- Carries a filler hatch that lies flush in a sheet cover and swings up through 99°. Two arms a machine, 3,000 a year.
- Datum: pivot axis; u toward the hatch, w up.
- Hatch: 1.2 mm steel, underside at w 7.8, from u 17 to 119, where its edge turns down. A tongue 22 wide hangs from its inner edge to w 2.5.
- Fixed cover: its edge is at u 14, between w 7.8 and 9. The arm must pass round it at every angle.
- Hinge bracket under the cover: cheeks 30.8 apart inside, 3 mm pin, web underside at w 5.8, starting at u 10.5. The open arm stops against this web.
- Load: 100 N on the open hatch's free edge; at a corner one arm may take it all.
- Indoors, with coolant splashes.

With the pivot hidden under the cover, a straight arm would strike the cover's edge. The arm therefore has two gooseneck cheeks, curved between radii of 17.5 and 27 mm about the pivot. The cover's corner lies 16.6 mm from the pivot, so it stays 0.9 mm inside the hollow through the whole swing.

A 10 mm spoke leads back to a 3.3 mm pin hole. It also meets the bracket's web and so stops the hatch.

The rest is a channel 29 mm wide and 84.5 long that lies against the hatch and stiffens it. Its cheeks straddle the tongue and leave 0.9 mm a side in the bracket.

I laser cut it from 2 mm S355MC, pickled so that the powder holds, bend it with a gooseneck punch, and powder coat it after welding to the hatch. At the full load on one arm, 12 N·m over a section modulus of 60 mm³ gives about 200 MPa, and the cheeks' curve raises that to 230 MPa at their inner edge. DC01 may yield from 140 MPa, so 100 N on a corner could bend an arm of that sheet for good. S355MC yields at 355 MPa or more, which leaves a factor of 1.5 in the same shape, and it takes the bends' inside radius of 2 mm.

The model, in build123d:

```python
"""Hatch arm, from 2 mm S355MC. The pivot axis is X, through the origin; the hatch lies toward -Y, so u is -y and w is z."""

import math
from build123d import *

X = Vector(1, 0, 0)
Z = Vector(0, 0, 1)
SIDES = (-1, 1)
CUT = Mode.SUBTRACT
SKIN = 1.2
PAN = 2
PIVOT_DEEP = 9
ARM_HALF = 14.5
ARM_YS = (-104, -19.5)
ARM_HIGH = 12
ARM_RADII = (17.5, 27)
ARM_SPOKE = 10
ARM_LAG = 6
ARM_ROOTS = (2.5, 12)
HINGE_HOLE = 3.3


def block(xs, ys, zs, mode=Mode.ADD):
    """A box between two values of each coordinate."""
    with Locations((min(xs), min(ys), min(zs))):
        Box(*(abs(b - a) for a, b in (xs, ys, zs)), align=Align.MIN, mode=mode)


def setback(t, angle=90, radius=None):
    """From a bend's outside corner to where the flat begins."""
    return ((radius or t) + t) * math.tan(math.radians(angle / 2))


def flange(a, b, out, up, t, high, angle=90, radius=None):
    """A bend and its leg. a to b is the outside corner; the sheet arrives along out and folds toward up; high counts from the corner."""
    a, b, outer = Vector(a), Vector(b), (radius or t) + t
    back = setback(t, angle, radius)
    centre = Vector(-back, outer)
    ray = [Vector(math.sin(math.radians(angle * k / 2)), -math.cos(math.radians(angle * k / 2))) for k in range(3)]
    leg = Vector(-ray[2].Y, ray[2].X) * (high - back)
    outside, inside = ([centre + r * size for r in ray] for size in (outer, outer - t))
    with BuildSketch(Plane(a, out, out.cross(up))) as section:
        with BuildLine():
            ThreePointArc(*outside)
            Polyline(outside[2], outside[2] + leg, inside[2] + leg, inside[2])
            ThreePointArc(*inside)
            Line(inside[0], outside[0])
        make_face()
    extrude(section.sketch, (b - a).length, dir=(b - a).normalized())


def channel(half, ys, top, high, t=SKIN):
    """A sheet channel that opens downward."""
    block((setback(t) - half, half - setback(t)), ys, (top - t, top))
    for s in SIDES:
        flange((s * half, ys[0], top), (s * half, ys[1], top), X * s, -Z, t, high)


(inner, outer), top = ARM_RADII, PIVOT_DEEP - SKIN
with BuildPart() as arm:
    channel(ARM_HALF, ARM_YS, top, ARM_HIGH, PAN)  # stiffens the hatch
    with BuildSketch(Plane.YZ.offset(-ARM_HALF), Plane.YZ.offset(ARM_HALF - PAN)) as cheek:
        Circle(outer)
        Rectangle(outer, outer, rotation=ARM_LAG, align=Align.MAX, mode=Mode.INTERSECT)
        Rectangle(-ARM_YS[0], ARM_HIGH - top, align=Align.MAX)
        Circle(inner, mode=CUT)
        Polygon((ARM_YS[1], 0), (-inner, 0), (ARM_YS[1], top - setback(PAN)), align=None)  # runs out into the bend without a notch
        with PolarLocations((outer - ARM_SPOKE / 2) / 2, 1, ARM_LAG - 90):
            SlotCenterToCenter(outer - ARM_SPOKE / 2, ARM_SPOKE)
        for corner, radius in zip(((-ARM_SPOKE / 2, -inner, 0), (-outer, top - ARM_HIGH, 0)), ARM_ROOTS):
            fillet(cheek.vertices().sort_by_distance(corner)[0], radius)
        Circle(HINGE_HOLE / 2, mode=CUT)
    extrude(amount=PAN)

result = arm.part
```
